Between the gear and the motor of a robot joint we need an end wall. It clamps the gear's fixed ring, keeps the grease in and carries the rotor's front bearing.

The datum is the fixed ring's rear face, with sizes toward the motor. That ring is 85 mm across, with a 67.99 mm spigot standing 1.5 mm proud. Twelve M4 × 20 screws on a 75 mm circle pass through it into a part beyond. The motor's housing seats at 7 mm. It is 85 mm outside and 70.05 mm in bore, with six M2.5 screws on an 80.5 mm circle, midway between M4 screws.

The bearing is 25 × 37 × 7 mm, sealed on both sides, and begins at 3.3 mm. The gear's cam pushes it either way with up to 160 N. The motor's windings begin at 9.5 mm, outside a 53 mm circle, magnets spin from 12.5 mm on, and the flexible gear turns right up to the datum. Two go into each robot, 1,200 a year.

Gear, bearing and motor must all run on one axis, so their three seats are turned in one chucking, in 6061-T6.

The gear side has a 68 mm recess, 2.3 mm deep. The ring's spigot fills 1.5 mm of it, and the remaining 0.8 mm squeezes a 1 mm O-ring by a fifth. The 85 mm rim is 7 mm thick. The M4 heads sit 2.9 mm above the gear and end 0.1 mm below the motor's housing. Their pockets cut into the 70 mm spigot that centres the housing, which leaves it enough arc to do so.

The bearing is trapped both ways because the thrust reverses. Behind it is a 34 mm shoulder; in front, three M2 threads hold a retainer. The seat is 0.04 mm shallower than the bearing, so the retainer grips the bearing and not the wall. The boss ends at 11.3 mm, 1.2 mm short of the magnets.

The part in build123d (millimetres):

```python
"""Motor shield 25. Closes the gear and clamps the circular spline. The front rotor bearing lies in it (H7) between a shoulder and the retainer, and takes the cam's thrust both ways.
The brief's datum, the circular spline's rear face, lies at z = 44.8; the motor lies toward +z."""

from dataclasses import dataclass
from build123d import *

RATIO = 100
EFFICIENCY = 0.8
CLEARANCE = {2: 2.4, 2.5: 2.9, 3: 3.4, 4: 4.5, 5: 5.5, 6: 6.6, 8: 9}
HEAD = {2: 3.8, 2.5: 4.5, 3: 5.5, 4: 7, 5: 8.5, 6: 10, 8: 13}
LEAD_IN = 0.4
BEARING_NIP = 0.04  # a clamped ring stands proud of its seat, which is faced to suit its measured width


@dataclass(eq=False)
class Drive:
    """One size of joint drive. z = 0 is the face that it is bolted to; the output lies at -z, the motor at +z."""

    size: int
    gear_limit: float  # the gear's largest average torque, N m
    peak: float  # N m at the joint, set by the board's current limit
    gear: tuple  # circular spline: outside, width, pitch circle, spigot
    gear_screws: tuple  # circle, count, thread, length
    cup: tuple  # flexspline: length below the circular spline; boss diameter, thickness, bore
    cup_screws: tuple
    main_bearing: tuple  # bore, outside, width, rollers' circle
    body_d: float
    flange_d: float
    mount_screws: tuple
    output_d: float
    link_screws: tuple
    web: float  # wall of the driven link under its screws
    waist_wall: float  # the torque sensor's gauged tube
    motor: tuple  # outside, stack, end winding, stator bore, rotor bore, N m
    rotor_bearing: tuple  # number, bore, outside, width
    tube_d: float
    tube_bearing: tuple  # number, bore, outside, width
    inner_seal_d: float
    brake: tuple  # outside, length, bolt circle, N m
    encoder: tuple  # motor ring's seat and outside, output ring's outside
    board: tuple  # outside; radii to the end of the harness slot, and to the mouths of the inner and the outer harness plug
    plug: str
    harness_d: float  # the thickest section that passes through
    bridge: tuple  # of the harness bridge: its height over the board, and its tongue's slope
    lead_d: float  # the motor's three wires in their sleeve

    def __post_init__(self):
        self.rated = round(min(self.gear_limit, self.motor[5] * RATIO * EFFICIENCY))
        self.pilot_d = self.body_d + 1
        self.bearing_z = BEARING_FACE + self.main_bearing[2]
        self.clamp_z = self.bearing_z - round(0.3 * self.main_bearing[2])
        self.cup_z = self.bearing_z + CLAMP_T
        self.gear_z = self.cup_z + self.cup[0]
        self.nose_z = self.gear_z - SHAFT_NOSE
        self.shield_z = self.gear_z + self.gear[1]
        self.front_bearing_z = self.shield_z + SHIELD_RECESS + 1
        self.housing_z = self.shield_z + SHIELD_RIM
        self.stack_z = self.housing_z + SHIELD_SPIGOT + 1 + self.motor[2]
        self.wall_z = self.stack_z + self.motor[1] + self.motor[2] + 1
        self.brake_z = self.wall_z + HOUSING_END
        self.boss_z = self.wall_z + self.rotor_bearing[3] + SPRING_GAP + 1.2
        self.encoder_z = self.brake_z + self.brake[1]
        self.shaft_end = self.encoder_z + RING_SEAT
        self.tube_end = self.encoder_z + RING_TOP
        self.tube_bearing_z = self.encoder_z - self.tube_bearing[3]
        self.flat_z = self.encoder_z - DISC_HUB - DISC_FLOAT
        self.board_z = self.encoder_z + STANDOFF
        self.brake_seat = self.rotor_bearing[1] - 1
        self.journal = self.tube_bearing[1]
        self.tube_bore = self.journal - 2 * TUBE_WALL
        self.lead_r = min(self.motor[0] / 2 - 3.5, 29)
        self.gauge_turn = 180 - 180 / self.mount_screws[1]
        self.housing_screws = (self.body_d - 4.5, 6 if self.size > 17 else 3, 2.5, 8)
        self.brake_screws = (self.brake[2], 3, 2.5, 16)
        self.keeper_screws = (self.mount_screws[0], 2, 2.5, 6)
        self.retainer_screws = (self.rotor_bearing[2] + 6, 3, 2, 6)


CLAMP_T = 3
BEARING_FACE = -3
SHIELD_RECESS = 2.3
SHIELD_SEAT = 2.9
SHIELD_RIM = 7
SHIELD_SPIGOT = 1.5
RETAINER_RIM = 5.5
HOUSING_END = 5
SPRING_GAP = 0.5
SHAFT_NOSE = 3.5
DISC_HUB = 7
TUBE_WALL = 1
DISC_FLOAT = 0.8
STANDOFF = 10
HOUSING_TURN = 15
RING_SEAT = 3.5
RING_TOP = 7.5
LARGE = Drive(25, 140, 157, gear=(85, 10, 63.5, 68), gear_screws=(75, 12, 4, 20), cup=(21.8, 40, 5, 20), cup_screws=(30, 8, 6, 20),
              main_bearing=(50, 80, 13, 64.3), body_d=85, flange_d=97.5, mount_screws=(92, 12, 3, 16), output_d=63, link_screws=(55, 12, 4, 16),
              web=8, waist_wall=1.2, motor=(70, 20, 5, 51, 40, 1.4), rotor_bearing=(6805, 25, 37, 7), tube_d=14, tube_bearing=(6701, 12, 18, 4), inner_seal_d=20,
              brake=(62, 16, 49, 2.2), encoder=(21, 35, 22), board=(66, 12, 13.5, 25), plug="Harness plug", harness_d=5, bridge=(6, 30), lead_d=3.5)


def section(*corners):
    """Half the section of a turned piece, from corners (diameter, z) or (diameter, z, chamfer)."""
    spots, points = [Vector(c[0] / 2, c[1]) for c in corners], []
    for k, (corner, spot) in enumerate(zip(corners, spots)):
        neighbours = (spots[k - 1], spots[(k + 1) % len(spots)])
        points += [spot + (n - spot).normalized() * corner[2] for n in neighbours] if len(corner) > 2 else [spot]
    with BuildSketch(Plane.XZ) as half:
        Polygon(*points, align=None)
    return half.sketch


def turned(*corners):
    with BuildPart() as solid:
        revolve(section(*corners), Axis.Z)
    return solid.part


def sleeve(bore, outside, start, end):
    return turned((bore, start), (outside, start), (outside, end), (bore, end))


def counterbored(m, grip, above):
    """Room for a cap screw whose head bears on z = 0."""
    return turned((0, above), (HEAD[m] + 0.5, above), (HEAD[m] + 0.5, 0), (CLEARANCE[m], 0), (CLEARANCE[m], -grip), (0, -grip))


def circle_of(screws, z, start=0.0, facing=Location()):
    """The places of a ring of screws (circle, count, ...)."""
    return [Rot(0, 0, start + 360 * k / screws[1]) * Pos(screws[0] / 2, 0, z) * facing for k in range(screws[1])]


def cut(tool, places=(Location(),)):
    add([place * tool for place in places], mode=Mode.SUBTRACT)


j = LARGE

_, _, seat, width = j.rotor_bearing
face, floor, mouth, top = j.housing_z + SHIELD_SPIGOT, j.shield_z + SHIELD_RECESS, j.front_bearing_z + BEARING_NIP, j.front_bearing_z + width
recess = j.retainer_screws[0] + RETAINER_RIM + 0.5
with BuildPart() as shield:
    revolve(section((j.gear[3], j.shield_z, 0.2), (j.body_d, j.shield_z, LEAD_IN), (j.body_d, j.housing_z), (j.motor[0], j.housing_z), (j.motor[0], face, LEAD_IN),
                    (seat + 3.4, face), (seat + 3.4, top + 1), (seat - 3, top + 1), (seat - 3, top), (seat, top), (seat, mouth, LEAD_IN),
                    (recess, mouth), (recess, floor), (j.gear[3], floor)), Axis.Z)
    cut(counterbored(j.gear_screws[2], SHIELD_SEAT, SHIELD_RIM), circle_of(j.gear_screws, j.shield_z + SHIELD_SEAT))
    cut(sleeve(0, j.housing_screws[2], -SHIELD_RIM, 0), circle_of(j.housing_screws, j.housing_z, HOUSING_TURN))
    cut(sleeve(0, j.retainer_screws[2], mouth, face), circle_of(j.retainer_screws, 0))

result = shield.part
```
